At two corners of an acrylic box, a removable side wall is held by an M3 x 8 screw. I need the piece inside the corner that gives this screw its thread, 100 a year.

Take the outer corner of the two meeting panels as datum, with x and y along them and z inward from the wall's inner face. Each panel is 3 mm thick, and they meet at 90°. At one of the two corners, the panel along x is the box's roof, which must stay loose. Their corner is notched 6.5 x 6.5 and at least 2 deep in z, to locate your piece. The screw comes through the 3 mm wall at x 7, y 5.85.

Use a standard M3 nut, 5.5 across flats and 2.4 high. It must neither turn nor drop out when the screw is removed or pushed, since nobody can reach behind it. The wall comes off for every battery change.

The nut has to be captive in a small block with undercuts, and only a hundred are needed, so it is printed in solid ABS. It stands on the face that meets the wall.

A tab 6.35 mm square and 2 thick fills the panels' notch with 0.15 to spare. Inside the corner, a block 6 mm thick reaches 11 mm along both panels and gives the cement a face on each panel that is fixed.

The nut's pocket starts 2 mm in, so the screw pulls the nut against a 2 mm floor. It is 5.8 across flats and 2.7 high. The nut slides in from the side that will lie on a panel, and that panel then shuts the pocket. Under the loose roof the pocket's mouth faces up, so the nut stays in with the roof off. A lip closing in at 45 degrees over 0.8 mm stops the screw from pushing the nut out, and prints without support. The screw reaches 5 mm in, right through the nut.

The part in build123d (millimetres):

```python
"""Double fixture."""

import math
from build123d import *

LIGHT = 2
THIN = 3
M3_HOLE = 3.2
SLOT_PLAY = 0.3
NUTS = {2: (4, 1.6), 3: (5.5, 2.4), 4: (7, 3.2)}  # ISO 4032: across flats, high
CORNER_NOTCH = 6.5
FIXTURE_W, FIXTURE_BOLT, CORNER_BOLT = 14, 2.85, 7
FIXTURE_T, NUT_LIP = 6, 0.8  # behind its tab each fixture is a block with a lipped pocket for the nut, which the panel shuts


def toward(start, length, angle):
    """The point that lies length from start, at angle."""
    return start[0] + length * math.cos(math.radians(angle)), start[1] + length * math.sin(math.radians(angle))


LOW = (Align.CENTER, Align.CENTER, Align.MIN)


def around(*circles, mode=Mode.ADD):
    """An outline that runs anticlockwise round circles (x, y, r) on their tangents; r = 0 is a corner, r < 0 a hollow."""
    pairs = list(zip(circles, circles[1:] + circles[:1]))
    normals = [math.degrees(math.atan2(b[1] - a[1], b[0] - a[0]) - math.acos((a[2] - b[2]) / math.dist(a[:2], b[:2]))) for a, b in pairs]
    with BuildSketch(mode=Mode.PRIVATE) as shape:
        with BuildLine():
            for (a, b), before, after in zip(pairs, normals, normals[1:] + normals[:1]):
                Line(toward(a, a[2], before), toward(b, b[2], before))
                sweep = (after - before) % 360 if b[2] > 0 else -((before - after) % 360)
                if b[2]:
                    ThreePointArc(*[toward(b, b[2], before + k * sweep / 2) for k in range(3)])
        make_face()
    add(shape.sketch, mode=mode)


def nut_pocket(x, y):
    """Behind a fixture's tab, for an M3 nut that slides in from -y. Its lip closes in at 45 degrees and keeps the nut from being pushed out."""
    across, high = NUTS[3][0] + SLOT_PLAY, NUTS[3][1] + SLOT_PLAY
    with BuildSketch(Plane.XY.offset(LIGHT), mode=Mode.PRIVATE) as pocket:
        with Locations((x, y)):
            RegularPolygon(across / 2, 6, major_radius=False)
            Rectangle(across / math.cos(math.radians(30)), across, align=(Align.CENTER, Align.MAX))
    extrude(pocket.sketch, amount=high, mode=Mode.SUBTRACT)
    lip = extrude(pocket.sketch.moved(Pos(0, 0, high)), amount=NUT_LIP, taper=45, mode=Mode.PRIVATE)
    add(lip, mode=Mode.SUBTRACT)
    extrude(lip.faces().sort_by(Axis.Z)[-1], amount=FIXTURE_T, dir=(0, 0, 1), mode=Mode.SUBTRACT)
    with Locations((x, y)):
        Cylinder(M3_HOLE / 2, LIGHT, align=LOW, mode=Mode.SUBTRACT)


corner = CORNER_NOTCH - SLOT_PLAY / 2
with BuildPart() as fixture:
    with BuildSketch():
        around((THIN, THIN, 0), (FIXTURE_W, THIN, 0), (FIXTURE_W - 6, FIXTURE_W - 6, 6), (THIN, FIXTURE_W, 0))
    extrude(amount=FIXTURE_T)
    Box(corner, corner, LIGHT, align=Align.MIN)
    nut_pocket(CORNER_BOLT, THIN + FIXTURE_BOLT)

result = fixture.part
```
